Each of a floor robot's two drive wheels needs a rigid centre between its steel axle and its soft tyre. Measure from the wheel's inner face, the side toward the gearbox.
- Axle: knurled end 4 mm in diameter, from a shoulder at 3.5 to its tip at 13.5.
- Tyre: thermoplastic elastomer, 65 mm outside, 16 wide, moulded directly round this part.
- Gearbox: a boss 11.6 across, on the axle's line, reaches 2.9 into the wheel.
- Load: 15 N at the tread, 0.3 N m of peak torque.
- The outer side faces floor dirt and should be closed.
- 120,000 a year.

A cup answers most of this: closed outside against dirt, open inside so that the gearbox's boss can enter. I mould it in ABS, 57 mm across, which leaves 4 mm for the tyre. The rim is about 1.8 mm thick and the outer web 2 mm.

The axle presses into a 3.94 mm blind bore, 10 mm deep, that starts at the shoulder. Peak torque puts 300 / 2 = 150 N on its wall. Spread over π x 4 x 10 = 126 mm², that is 1.2 MPa of shear. The outer web, far stiffer in its own plane than any rib bent sideways, carries the torque from the centre boss to the rim. Six ribs, 1.2 mm thick, brace boss and rim against the tread's load, which acts 7 mm inward of the web's middle, and start 1.5 mm behind the boss's end.

The rim is crowned by 0.2 mm at mid-width. The mould parts there, so both halves release and the parting line ends up under the tyre.

The part in build123d (millimetres):

```python
"""Wheel hub."""

from math import radians, tan
from build123d import *

CUT = Mode.SUBTRACT
WALL = 2
THIN = 1.8
DRAFT = 0.6
TIGHT = 0.06
LEAD_IN = 0.4
WHEEL_W = 16
TRACK = 230
HUB_R = 28.5
SPOKES = 6
ARM_Y = 88.5
AXLE_END_D = 4
AXLE_Z = (4.6, 22, 32)


def outline(points):
    """A closed sketch through the points; one marked "via" lies on an arc between its neighbours."""
    ring, edges = [*points, points[0]], []
    for k, (a, b) in enumerate(zip(ring, ring[1:])):
        if len(b) == 3:
            edges.append(Edge.make_three_point_arc(a, b[:2], ring[k + 2]))
        elif len(a) == 2:
            edges.append(Edge.make_line(a, b))
    with BuildSketch() as s:
        add(Face(Wire(edges)))
    return s.sketch


def panel(x0, x1, y0, y1, r=0):
    with BuildSketch() as s:
        with Locations(((x0 + x1) / 2, (y0 + y1) / 2)):
            RectangleRounded(abs(x1 - x0), abs(y1 - y0), r) if r else Rectangle(abs(x1 - x0), abs(y1 - y0))
    return s.sketch


def discs(d, places=((0, 0),), bore=0):
    with BuildSketch() as s:
        with Locations(*places):
            Circle(d / 2)
            if bore:
                Circle(bore / 2, mode=CUT)
    return s.sketch


def rise(sketch, z0, z1, mode=Mode.ADD, draft=DRAFT, on=Plane.XY, tip=False, both=False):
    """Extrudes a sketch from z0 to z1, narrowing by its draft. tip: the sketch is the small end. both: left and right."""
    solids = []
    for face in sketch.faces():
        solid = Solid.extrude(face.moved(Pos(Z=z0)), (0, 0, z1 - z0))
        if draft:
            walls = [f for f in solid.faces() if abs(f.normal_at().Z) < 0.5]
            solid = solid.draft(walls, Plane((0, 0, z1 if tip else z0), z_dir=(0, 0, z1 - z0)), draft)
        solids.append(solid.moved(on.location))
    add(solids + [solid.mirror(Plane.XZ) for solid in solids if both], mode=mode)


def turn(profile, mode=Mode.ADD, at=((0, 0),)):
    """Revolves a profile of (radius, z) about z at each place."""
    solid = Solid.revolve(outline(profile).face().moved(Plane.XZ.location), 360, Axis.Z)
    add([solid.moved(Pos(*place)) for place in at], mode=mode)


def bore(d, mouth, end, at=((0, 0),), lead=LEAD_IN, land=None):
    """A cored hole with a lead-in at its mouth. With land, only so much at its far end is without draft."""
    way, r = 1 if end > mouth else -1, d / 2
    wide = r + (abs(end - mouth) - land) * tan(radians(DRAFT + 0.2)) if land else r
    turn([(0, mouth), (wide + lead, mouth), (wide, mouth + way * lead), *([(r, end - way * land)] if land else []), (r, end), (0, end)], CUT, at)


WHEEL_Y = TRACK / 2 - WHEEL_W / 2
HUB_SIDE = [(HUB_R - 0.2, 0), (HUB_R, WHEEL_W / 2), (HUB_R - 0.2, WHEEL_W)]

start, end = (z + ARM_Y - WHEEL_Y for z in AXLE_Z[1:])
with BuildPart() as p:
    turn([(0, 0), *HUB_SIDE, (0, WHEEL_W)])
    rise(discs(2 * (HUB_R - THIN)), 0, WHEEL_W - WALL, CUT)
    rise(discs(AXLE_END_D + 4.6), WHEEL_W - WALL, start, tip=True)
    with PolarLocations(0, SPOKES):
        rise(panel(3, HUB_R - 1, -0.6, 0.6), WHEEL_W - WALL, start + 1.5, tip=True)
    bore(AXLE_END_D - TIGHT, start, end)

result = p.part
```
